A rod cage tumbles flowers at about 100 rpm, and this ring closes its feed end and takes its drive. Design it about the cage's axis, from the plane where the feed collar sits.

- Collar: stainless, 127 mm outside, 121 mm bore, welded on outside that plane. Roller ends, 24 mm across with a 3 mm chamfer that clears the weld, and centred 75.5 mm from the axis, run 0.3 mm away from the same plane.
- Rods: 44 stainless rods of 3 mm on a 123 mm circle, welded in on the other side, their ends 5.5 mm from the plane. The ring sets the cage's length.
- Drive: a steel neck of 14 mm, parallel to the axis and 94 mm from it, presses on an O-ring, 155 x 7 mm, that this part carries. The rubber should be squeezed by about 1.3 mm.
- A fixed guide stands 10.5 mm from the plane on the rod side.

Flowers up to 60 mm pass through. Resin and alcohol are about. 200 a year.

For a squeeze of 1.3 mm the tyre must measure 2 x (94 - 7 + 1.3) = 176.6 mm outside. A cord that kept its 7 mm would need a groove floor of 162.6 mm. But stretching thins it to the groove's 6.8 mm, which on that floor would leave 1.1 mm of squeeze, 0.2 mm too little. The floor is therefore 163 mm, as 163 + 2 x 6.8 = 176.6 mm, and the O-ring sits on it stretched enough to grip.

A lip of 1.1 mm on each side makes the ring 9 mm thick, 1.5 mm short of the guide. Its 170 mm outside stays 2 mm from the steel neck and gives the rollers a broad face to run against.

The 44 blind seats are 3.1 mm wide and 3.5 mm deep. Their floors set the cage's length without a gauge. A spigot 2 mm high and 120.7 mm across centres the collar for welding. The 117 mm bore keeps the passage open and leaves about 1.4 mm inside the seats.

Stainless 304 welds to rods and collar alike. The ring is turned from bar, and the seats are drilled.

CAD program (FreeCAD, mm):

```python
"""Drive ring."""

import FreeCAD as App
import Part
from FreeCAD import Vector

FEED, OUTLET = -1, 1  # the cage's two ends
DRUM_D = 126
RODS = 44
ROD_D = 3
ROD_R = (DRUM_D - ROD_D) / 2
CAGE_BORE = 117
COLLAR_BORE = {OUTLET: 134, FEED: 121}
DRIVE_T, DRIVE_D, ROD_SEAT, SPIGOT_H, SPIGOT_PLAY = 9, 170, 3.5, 2, 0.3
TYRE_BORE, TYRE_CORD, TYRE_GROOVE = 163, 7, 6.8  # groove floor, cord before stretching, groove width; the tyre carries the cage's feed end on the steel neck, and the rollers there guide


def cage_ring(side, d, thickness):
    """Its spigot centres a collar, and the blind seats of the rods set the cage's length."""
    spigot = Part.makeCylinder(
        (COLLAR_BORE[side] - SPIGOT_PLAY) / 2, SPIGOT_H, Vector(0, 0, -SPIGOT_H)
    )
    bore = Part.makeCylinder(
        CAGE_BORE / 2, thickness + SPIGOT_H + 2, Vector(0, 0, -SPIGOT_H - 1)
    )
    seat = Part.makeCylinder(
        (ROD_D + 0.1) / 2, ROD_SEAT + 1, Vector(ROD_R, 0, thickness - ROD_SEAT)
    )
    seats = [
        seat.rotated(Vector(0, 0, 0), Vector(0, 0, 1), i * 360 / RODS)
        for i in range(RODS)
    ]
    return Part.makeCylinder(d / 2, thickness).fuse(spigot).cut(bore).cut(seats)


# groove for O-ring 155 x 7
groove_base = Vector(0, 0, (DRIVE_T - TYRE_GROOVE) / 2)
groove = Part.makeCylinder(TYRE_BORE / 2 + TYRE_CORD, TYRE_GROOVE, groove_base).cut(
    Part.makeCylinder(TYRE_BORE / 2, TYRE_GROOVE, groove_base)
)

result = cage_ring(FEED, DRIVE_D, DRIVE_T).cut(groove)
Part.show(result)
```
